A filming quadcopter needs a roof that holds its battery and an action camera's mount. Measure from the plate's centre, x rearward, y right.

- It rests on four 5 mm pillars with M3 threads at (±45.5, ±13).
- The battery, 75 × 35 × 30 mm, presses down with 4 N in a full-thrust climb. A strap 20 mm wide and 1.8 mm thick holds it, passing down at y = ±17.5 and crossing underneath. A cable tie for the battery leads passes down beside the strap.
- The camera mount shares the two front screws. It brings 12 N along x, acting 11.5 mm above the plate.
- A video unit below has a memory card at x = 31 to 43, y = 3.5, and a button at (37, 0.5). Both must be reached from above, the card without tools.
- At the rear, an antenna guide begins at x = 49.8.
- Keep it light. Outdoor use in dry weather; 120 a year.

The loads are small, so 2 mm of aluminium 7075-T6 is enough. The outline and openings are routed from sheet, with no tool to pay for.

The body is 99 × 34 mm, which stops 0.3 mm short of the antenna guide. The strap slots lie at y = ±17.5, beyond the edge of a 34 mm body, so the plate widens to 42 mm there and leaves 2.25 mm outside each slot. The slots are 33 × 2.5 mm: room for the strap and, beside it, the lead tie.

The rear window tapers open to 20 mm, then runs on as a notch 10 mm wide to x = 44, so that the card comes straight up and the button is uncovered. The same window is repeated at the front, so the plate can go on either way round. Side windows and a 21 mm centre hole take out more mass.

CAD program (CadQuery, mm):

```python
"""Top plate."""

import cadquery as cq

STANDOFF_X, STANDOFF_Y = 45.5, 13
TOP_T = 2
CORNERS = [(-1, -1), (1, -1), (1, 1), (-1, 1)]  # front left, rear left, rear right, front right
M3_CLEAR = 3.2
BODY_L, BODY_W, BODY_R = 99, 34, 4
ARM_BLEND = 6
WINDOW_R = 1.2
WING_W, WING_L, WING_RAMP = 42, 35, 8
STRAP_SLOT_L, STRAP_SLOT_W, STRAP_SLOT_Y = 33, 2.5, 17.5
TOP_HOLE_D = 21
TOP_END_WINDOW = [(17.5, 0), (39.5, 10), (39.5, 5), (44, 5)]  # the video unit's microSD card comes out through the rear one
TOP_SIDE_WINDOW = [(14.5, 3.5), (36, 13), (9, 13)]


def four(x, y):
    return [(sx * x, sy * y) for sx, sy in CORNERS]


STANDOFFS = four(STANDOFF_X, STANDOFF_Y)


def top_plate_blank():
    wing = [(WING_L / 2 + WING_RAMP, BODY_W / 2), (WING_L / 2, WING_W / 2)]
    half = wing + [(-x, y) for x, y in reversed(wing)]
    wings = cq.Workplane("XY").polyline(half + [(-x, -y) for x, y in half]).close().extrude(TOP_T)
    return (
        cq.Workplane("XY")
        .rect(BODY_L, BODY_W)
        .extrude(TOP_T)
        .edges("|Z")
        .fillet(BODY_R)
        .union(wings)
        .edges("|Z")
        .filter(lambda e: abs(e.Center().x) < WING_L)
        .fillet(ARM_BLEND)
    )


def top_plate_windows():
    return (
        cq.Workplane("XY")
        .polyline([(x, -y) for x, y in TOP_END_WINDOW] + TOP_END_WINDOW[:0:-1])
        .close()
        .polyline(TOP_SIDE_WINDOW)
        .close()
        .polyline([(x, -y) for x, y in reversed(TOP_SIDE_WINDOW)])
        .close()
        .extrude(TOP_T)
        .edges("|Z")
        .fillet(WINDOW_R)
    )


windows = top_plate_windows()
plate = (
    top_plate_blank()
    .cut(windows)
    .cut(windows.rotate((0, 0, 0), (0, 0, 1), 180))
    .faces(">Z")
    .workplane(origin=(0, 0, 0))
    .circle(TOP_HOLE_D / 2)
    .cutThruAll()
    .rarray(1, 2 * STRAP_SLOT_Y, 1, 2)
    .slot2D(STRAP_SLOT_L, STRAP_SLOT_W)
    .cutThruAll()
    .pushPoints(STANDOFFS)
    .hole(M3_CLEAR)
)

result = plate
```
